- Backbone of one rubber-track unit; 1,200 a year.
- Datum: x from the track's middle, y rearward, z from the ground.
- Hangs under two arms, underside z 142, by M10 bolts at y 10 and 300, x ±25.
- Two wheel plates stand inside it, outer faces 102 mm apart, y −326 to 464, z 53 to 130. M8 bolts enter them from outside at y −205, −85, 35, 165, 290, z 110.
- End wheels, 150 diameter, axles at z 105: rear y 440, front adjustable from y −300 to −260, both on M12 bolts. Track guides passing round them are 68 mm across.
- A spanner must reach the tensioning screw from above, back to y −100.
- Posts stand on top at x ±46, y 92 to 212; a 20 mm brace at x 33 or −33, y −78.
- Worst load: 3,430 N upward at the front wheel. Mud and stones.
- Room: inside the 150 mm wide track.

The beam must hold two flat plates, let wheels through at both ends and stay open below for mud. A downward channel does all three: 4 mm S235, laser-cut and folded twice, 110 wide, 58 deep and 798 long. Its inside width is the plates' 102 mm.

The worst section is at the front arm, 310 mm behind the wheel at its foremost: 3,430 × 310 = 1.06 million N mm. With the bolt holes taken out, the channel has about 6,700 mm³, so it sees some 160 MPa even without help from the wheel plates. S235 yields at 235.

The top is cut away where the wheels stand through. The rear opening is 72 mm wide, 2 mm clear of the guides each side. The front one is 80 mm wide and runs back to y −100 for the spanner. Slots of 13 mm let the front axle travel 40 mm. The lower corners are rounded to 20 mm.

The part in build123d (millimetres):

```python
"""Track beam."""

import math
from build123d import *

UP, DOWN, LEFT, RIGHT, FORE, AFT = (Vector(v) for v in ((0, 0, 1), (0, 0, -1), (1, 0, 0), (-1, 0, 0), (0, -1, 0), (0, 1, 0)))
CLEAR = {3: 3.4, 4: 4.5, 5: 5.5, 6: 6.6, 8: 9, 10: 11, 12: 13}  # clearance holes by thread
OUTRIGGER_Y = (10, 300)
OUTRIGGER_T = 5
TRACK_X = 450
BAND = 16
TREAD = 14
HORN_GAP = 40
IDLER_D = 150
IDLER_Z = BAND + TREAD + IDLER_D / 2
IDLER_Y = (-288, 440)
IDLER_SLIDE = (-12, 28)
BEAM_W, BEAM_T, BEAM_TOP, BEAM_HEM = 110, 4, 142, 84
CARRIER_BOLT_Y = (-205, -85, 35, 165, 290)
CARRIER_BOLT_Z = 110
BULKHEAD_Y = -168
JACK_L = 70


def at(point, way=UP, across=None):
    """A place whose z axis points along way."""
    return Plane(origin=point, z_dir=way, x_dir=across).location


def across(half):
    """A whole outline from its left half, of (x, y, z) or (x, y, z, corner radius)."""
    return [*half, *((-tuple(p)[0], *tuple(p)[1:]) for p in reversed(half))]


def inset(corners, by):
    """The corners of a flat outline, each side moved inward by its entry of by."""
    corners = [Vector(c) for c in corners]
    normal, out = outline_normal(corners), []
    for k, here in enumerate(corners):
        before, after = (normal.cross(v).normalized() for v in (here - corners[k - 1], corners[(k + 1) % len(corners)] - here))
        cos = before.dot(after)
        out.append(here + (before * (by[k - 1] - cos * by[k]) + after * (by[k] - cos * by[k - 1])) / (1 - cos * cos))
    return out


def outline_normal(corners):
    return sum((a.cross(b) for a, b in zip(corners, corners[1:] + corners[:1])), Vector()).normalized()


def outline(corners):
    """A flat face from corners (x, y, z) or (x, y, z, radius)."""
    face = Face(Wire.make_polygon([tuple(c)[:3] for c in corners]))
    for c in corners:
        if len(tuple(c)) > 3 and c[3]:
            face = face.fillet_2d(c[3], [face.vertices().sort_by_distance(c[:3])[0]])
    return face


def folded(t, r, out, *panels, pierced=None):
    """Sheet of thickness t, folded at inner radius r. Each panel is the outline of an outer face, drawn to the sharp corner,
    and hangs on the first earlier panel with which it shares a line. out: the first one's outer side. pierced: {panel: wires of holes}."""
    panels = [[(Vector(*tuple(c)[:3]), (*tuple(c), 0)[3]) for c in panel] for panel in panels]
    corners = lambda k: [c for c, _ in panels[k]]
    sides = lambda k: list(enumerate(zip(corners(k), corners(k)[1:] + corners(k)[:1])))

    def shared(k):
        return next((j, m, n, (b - a).dot(d - c) > 0) for j in range(k) for m, (a, b) in sides(j) for n, (c, d) in sides(k)
                    if all((p - a).cross((b - a).normalized()).length < 1e-4 for p in (c, d)))

    if outline_normal(corners(0)).dot(out) < 0:
        panels[0].reverse()
    setback, bends = [[0] * len(p) for p in panels], []
    for k in range(1, len(panels)):
        if shared(k)[3]:
            panels[k].reverse()
        j, m, n, _ = shared(k)
        (a, b), first, second = sides(j)[m][1], outline_normal(corners(j)), outline_normal(corners(k))
        convex = first.cross(second).dot(b - a) > 0
        radius, angle = r + t * convex, first.get_angle(second)
        setback[j][m] = setback[k][n] = radius * math.tan(math.radians(angle / 2))
        bends.append((j, m, k, n, first, second, -radius if convex else radius, angle))
    flats, solids = [inset(corners(k), setback[k]) for k in range(len(panels))], []
    for k, flat in enumerate(flats):
        face = outline([(*c, radius) for c, (_, radius) in zip(flat, panels[k])])
        solids.append(Solid.extrude(Face(face.outer_wire(), (pierced or {}).get(k, [])), outline_normal(flat) * -t))
    for j, m, k, n, first, second, radius, angle in bends:
        a, b = flats[j][m], flats[j][(m + 1) % len(flats[j])]
        way = (b - a).normalized()
        ends = sorted((p - a).dot(way) for p in (a, b, flats[k][n], flats[k][(n + 1) % len(flats[k])]))
        p, q = a + way * ends[1], a + way * ends[2]
        solids.append(Solid.revolve(outline([p, q, q - first * t, p - first * t]), angle, Axis(a + first * radius, first.cross(second))))
    return solids[0].fuse(*solids[1:])


def drill(places, d, deep=12):
    with Locations(*places):
        Hole(d / 2, deep)


def side_of(x, spots, way=LEFT):
    return [at((x, y, z), way, AFT) for y, z in spots]


OUTRIGGER_BOLTS = [at((TRACK_X + x, y, BEAM_TOP + OUTRIGGER_T)) for y in OUTRIGGER_Y for x in (-25, 25)]


def idler_slot(plane):
    with BuildSketch(plane) as slot:
        with Locations((IDLER_Y[0] + sum(IDLER_SLIDE) / 2, IDLER_Z)):
            SlotCenterToCenter(IDLER_SLIDE[1] - IDLER_SLIDE[0], CLEAR[12])
    extrude(slot.sketch, BEAM_W, both=True, mode=Mode.SUBTRACT)


half, front, rear = BEAM_W / 2, IDLER_Y[0] - 42, IDLER_Y[1] + 28
cheek = lambda x: [(x, front, BEAM_TOP), (x, rear, BEAM_TOP), (x, rear, BEAM_HEM, 20), (x, front, BEAM_HEM, 20)]
with BuildPart() as beam:
    add(folded(BEAM_T, 4, UP, across([(half, front, BEAM_TOP), (half, rear, BEAM_TOP)]), cheek(half), cheek(-half)))
    with BuildSketch(Plane.XY.offset(BEAM_TOP)):  # the idlers stand through the top, and a ratchet ring spanner reaches the jack screw's head
        with Locations((0, rear)):
            RectangleRounded(HORN_GAP + 32, 2 * 110, 8)
        with Locations((0, front)):
            RectangleRounded(HORN_GAP + 40, 2 * (BULKHEAD_Y + JACK_L - 2 - front), 8)
    extrude(amount=-BEAM_T, mode=Mode.SUBTRACT)
    idler_slot(Plane.YZ)
    drill(side_of(0, [(IDLER_Y[1], IDLER_Z)]), CLEAR[12], BEAM_W)
    drill(side_of(0, [(y, CARRIER_BOLT_Z) for y in CARRIER_BOLT_Y]), CLEAR[8], BEAM_W)
    drill([Pos(-TRACK_X) * p for p in OUTRIGGER_BOLTS], CLEAR[10])

result = beam.part
```
